Cables pass through the middle of a robot's waist drive, so its motor shaft is hollow. Heights run along the axis from the drive's seat, positive toward the gear.

- A fixed liner, 46.6 mm outside, runs right through. Keep 0.5 mm clear of it.
- Bearings: two, 55 mm bore, at z −9.5 to −0.5 and 26.5 to 35.5.
- Rotor (z −32.5 to −9.5) and brake hub (z −57 to −32.5): 55 mm bores, bonded, with 4 mm keyways in line.
- Encoder wheel: 55 mm bore, z −65.5 to −57, with an M3 set screw at z −60 in line with the keyways.
- Oil seal: runs on 69 mm at z 37.5 to 41.5, and is pushed on from the gear's end after the shaft is in.
- Gear's cam: seats at z 47 on a 51 mm centring, with four M3 screws on a 61 mm circle.
- Up to 7.1 N m and 2,600 rpm. 100 a year.

Liner and bearings leave little between them: a 48 mm bore inside a 55 mm shaft, so the wall is 3.5 mm. Torque hardly matters, as 7.1 N m gives about 0.5 MPa in the plain tube. The key seat is the thin spot. I sink it 2 mm, which leaves 1.5, and let one 36 mm long seat serve rotor and brake hub together.

The seal rubs at π × 69 mm × 2,600 rpm = 9.4 m/s, so its track must be hard and smooth. That calls for 42CrMo4, turned, then hardened at the track and ground there and on the journals.

The track is the rim of a 69 mm collar, whose end face also carries the cam, with a 51 mm nose to centre it. Since the seal comes on over this end, the collar starts 3 mm smaller and rises over 4 mm.

Behind the bearings the shaft is 0.04 mm under size, so rotor and hubs slide on with room for the bond. A flat 0.3 mm deep takes the set screw.

CAD program (FreeCAD, mm):

```python
"""Motor shaft 40."""

import math

import FreeCAD as App
import Part
from FreeCAD import Vector

BEARING_GRIP = 0.01
PITCH = {2: 0.4, 3: 0.5, 4: 0.7, 5: 0.8, 6: 1.0, 8: 1.25, 16: 2.0}


class Actuator:
    """One frame size. Its z runs toward the output from the face that seats on the link."""

    def __init__(self, gear_h, flange_t, stack, winding, shaft_d, bore, core_h, key, key_l):
        self.gear_h = gear_h
        self.flange_t = flange_t
        self.stack = stack
        self.winding = winding
        self.shaft_d = shaft_d
        self.bore = bore
        self.core_h = core_h  # the brake's field core
        self.key = key  # square, and half sunk in the thin shaft
        self.key_l = key_l

    output_z = property(lambda a: a.flange_t + a.gear_h)
    cam_z = property(lambda a: a.output_z - 13)
    cam_pcd = property(lambda a: a.shaft_d + 6)
    cam_pilot = property(lambda a: a.bore + 3 - 0.04)
    hub_back = property(lambda a: -a.stack / 2 - 1)
    bearing_z = property(lambda a: a.hub_back + 1.5)
    hub_front = property(lambda a: a.collar_z - 1)
    collar_d = property(lambda a: a.shaft_d + 14)  # the shaft's collar carries the cam, and the oil seal runs on its rim
    collar_z = property(lambda a: a.cam_z - COLLAR_L)
    stack_front = property(lambda a: MOTOR_FLOOR - 1 - a.winding)
    stack_back = property(lambda a: a.stack_front - a.stack)
    brake_front = property(lambda a: a.stack_back - a.winding - 1.5)
    frame_back = property(lambda a: a.brake_front - BRAKE_STACK)
    brake_back = property(lambda a: a.frame_back - a.core_h)
    board_z = property(lambda a: a.brake_back - BOARD_POST)
    disc_z = property(lambda a: a.board_z - BOARD_T - DISC_GAP)


SIZE_40 = Actuator(gear_h=51, flange_t=9, stack=20, winding=6, shaft_d=55, bore=48, core_h=18, key=4, key_l=36)
MOTOR_FLOOR = 2
BRAKE_STACK = 7
BOARD_POST = 1
BOARD_T = 1.6
DISC_GAP = 2.4
DISC_T = 2
COLLAR_L, COLLAR_LEAD = 10.5, (1.5, 4)  # the lead-in starts 3 under the diameter, at 20 degrees
SHAFT_FLAT = 0.3
FLAT_W = 4
CAM_SCREWS = [45, 135, 225, 315]


def polar(radius, angle):
    return radius * math.cos(math.radians(angle)), radius * math.sin(math.radians(angle))


def circle_of(pcd, angles):
    return [polar(pcd / 2, angle) for angle in angles]


def broken(profile):
    """A half section of (r, z) corners; a third number chamfers that corner."""
    out = []
    for before, here, after in zip([profile[-1], *profile], profile, [*profile[1:], profile[0]]):
        if len(here) == 2:
            out.append(here)
            continue
        for other in (before, after):
            share = here[2] / math.dist(here[:2], other[:2])
            out.append((here[0] + (other[0] - here[0]) * share, here[1] + (other[1] - here[1]) * share))
    return out


def turned(profile):
    """Revolves a half section about the z axis."""
    points = [Vector(r, 0, z) for r, z in broken(profile)]
    section = Part.Face(Part.makePolygon(points + [points[0]]))
    return section.revolve(Vector(0, 0, 0), Vector(0, 0, 1), 360)


def drilled(shape, z, points, d, depth):
    """Holes that go down from height z."""
    return shape.cut([Part.makeCylinder(d / 2, depth, Vector(x, y, z - depth)) for x, y in points])


def tapped(shape, z, points, thread, depth):
    """Blind threads, with the tap drill three pitches deeper."""
    shape = drilled(shape, z, points, thread, depth)
    return drilled(shape, z, points, thread - PITCH[thread], depth + 3 * PITCH[thread])


def motor_shaft_section(a):
    r, slip, end, nose = a.shaft_d / 2, a.shaft_d / 2 - 0.02, a.disc_z - DISC_T - 0.5, a.cam_pilot / 2
    journal, track, (rise, run) = r + BEARING_GRIP / 2, a.collar_d / 2, COLLAR_LEAD
    return [(slip, end, 0.4), (slip, a.bearing_z - 1), (journal, a.bearing_z), (journal, a.hub_front), (r + 1.2, a.hub_front), (r + 1.2, a.collar_z, 0.4),
            (track, a.collar_z, 0.3), (track, a.cam_z - run), (a.collar_d / 2 - rise, a.cam_z), (nose, a.cam_z), (nose, a.cam_z + 3.5, 0.3),
            (a.bore / 2, a.cam_z + 3.5, 0.3), (a.bore / 2, end, 0.3)]


def key_slot(a):
    x, r = (a.shaft_d - a.key) / 2, a.key / 2
    low, high = a.brake_front - a.key_l / 2 + r, a.brake_front + a.key_l / 2 - r
    outline = Part.Wire([
        Part.LineSegment(Vector(x, -r, low), Vector(x, -r, high)).toShape(),
        Part.Arc(Vector(x, -r, high), Vector(x, 0, high + r), Vector(x, r, high)).toShape(),
        Part.LineSegment(Vector(x, r, high), Vector(x, r, low)).toShape(),
        Part.Arc(Vector(x, r, low), Vector(x, 0, low - r), Vector(x, -r, low)).toShape(),
    ])
    return Part.Face(outline).extrude(Vector(a.key, 0, 0))


def set_screw_flat(a):
    """The flat on the shaft, in line with the key, on which the code wheel's set screw bears."""
    corner = Vector(a.shaft_d / 2 - SHAFT_FLAT, -a.shaft_d / 2, a.brake_back - 2.5 - FLAT_W / 2)
    return Part.makeBox(SHAFT_FLAT, a.shaft_d, FLAT_W, corner)


a = SIZE_40

part = turned(motor_shaft_section(a))
part = tapped(part, a.cam_z, circle_of(a.cam_pcd, CAM_SCREWS), 3, 5)
part = part.cut(key_slot(a))
part = part.cut(set_screw_flat(a))

result = part
Part.show(result)
```
